We need the skirt that a seabed station stands on, 30 a year, for five years in seawater beside sacrificial anodes. Heights are from the host's pad and angles from the station's x axis. It surrounds a round floor plate, 988 across and 12 thick, whose underside is at 68. Ten guard rods end in flat feet on its outside, each with a 7 mm hole at height 62, at 15° and every 30° on to 285°; they must come off for service. A 25 mm latch bolt slides out through it at 90°, height 44. At 120° it must drop over a radial key on the pad, 25 wide and 30 high, and hold the heading against 3.1 kN sideways.

A ring this size in 30s is a laser-cut 316 strip, rolled round the floor and closed with one butt weld. The seam lies at 277.5°, clear of the nearest rod hole at 285°.

The band is 1,000 across outside and 90 high. Its 6 mm thickness gives an M6 screw one diameter of thread, so the rods' feet need no nuts. Those holes are drilled and tapped through the guard itself, so they line up. At height 62 they pass just under the floor.

The notch is 26 wide, 0.5 clear of the key on each side, and 34 high, so the band rests on the pad and not on the key. Its mouth flares to 58 to help it drop on. That leaves 14 mm of straight flank against the key: 3,100 / (6 × 14) = 37 MPa. The latch bolt gets a 26 hole.

The part in build123d (millimetres):

```python
"""Base band."""

from math import cos, radians, sin
from build123d import *

BAND_R, BAND_H, BAND_T = 500, 90, 6
BAND_SEAM_AZ, BAND_SEAM_W = 277.5, 1  # root gap of the band's butt weld
NOTCH_AZ, NOTCH_W, NOTCH_H, NOTCH_FLARE, NOTCH_CORNER = 120, 26, 34, 16, 3  # drops over the key and fixes the heading; 3.1 kN sideways puts 37 MPa on its flank
LATCH_AZ = 90
LATCH_Z = 44
LATCH_BORE = 26
ROD_AZ = [15 + 30 * i for i in range(10)]
ROD_BOLT_Z = 62
DOWN = (Align.CENTER, Align.CENTER, Align.MAX)


def radial(r, az, z=0):
    return Vector(r * cos(radians(az)), r * sin(radians(az)), z)


def frame(origin, z_dir, x_dir=None):
    return Plane(origin=origin, x_dir=x_dir, z_dir=z_dir).location


def spin(az):
    return Rot(0, 0, az)


def bore(places, d, depth):
    """Flat-ended holes into the faces at these places."""
    with Locations(*places):
        Cylinder(d / 2, depth, align=DOWN, mode=Mode.SUBTRACT)


def key_notch():
    """The notch in the band's lower edge, with a flared mouth."""
    half = NOTCH_W / 2
    with BuildSketch(mode=Mode.PRIVATE) as notch:
        Polygon((-half - NOTCH_FLARE - 1, -1), (half + NOTCH_FLARE + 1, -1), (half, NOTCH_FLARE), (half, NOTCH_H), (-half, NOTCH_H), (-half, NOTCH_FLARE), align=None)
        fillet(notch.vertices().group_by(Axis.Y)[-1], NOTCH_CORNER)
    return notch.sketch


with BuildPart() as band:
    with BuildSketch():
        Circle(BAND_R)
        Circle(BAND_R - BAND_T, mode=Mode.SUBTRACT)
        with Locations(spin(BAND_SEAM_AZ) * Pos(BAND_R, 0)):
            Rectangle(4 * BAND_T, BAND_SEAM_W, mode=Mode.SUBTRACT)
    extrude(amount=BAND_H)
    bore([frame(radial(BAND_R + 1, az, ROD_BOLT_Z), radial(1, az)) for az in ROD_AZ], 6, BAND_T + 2)
    bore([frame(radial(BAND_R + 1, LATCH_AZ, LATCH_Z), radial(1, LATCH_AZ))], LATCH_BORE, BAND_T + 2)
    extrude(spin(NOTCH_AZ) * (Plane.YZ * key_notch()), amount=BAND_R + 1, mode=Mode.SUBTRACT)

result = band.part
```
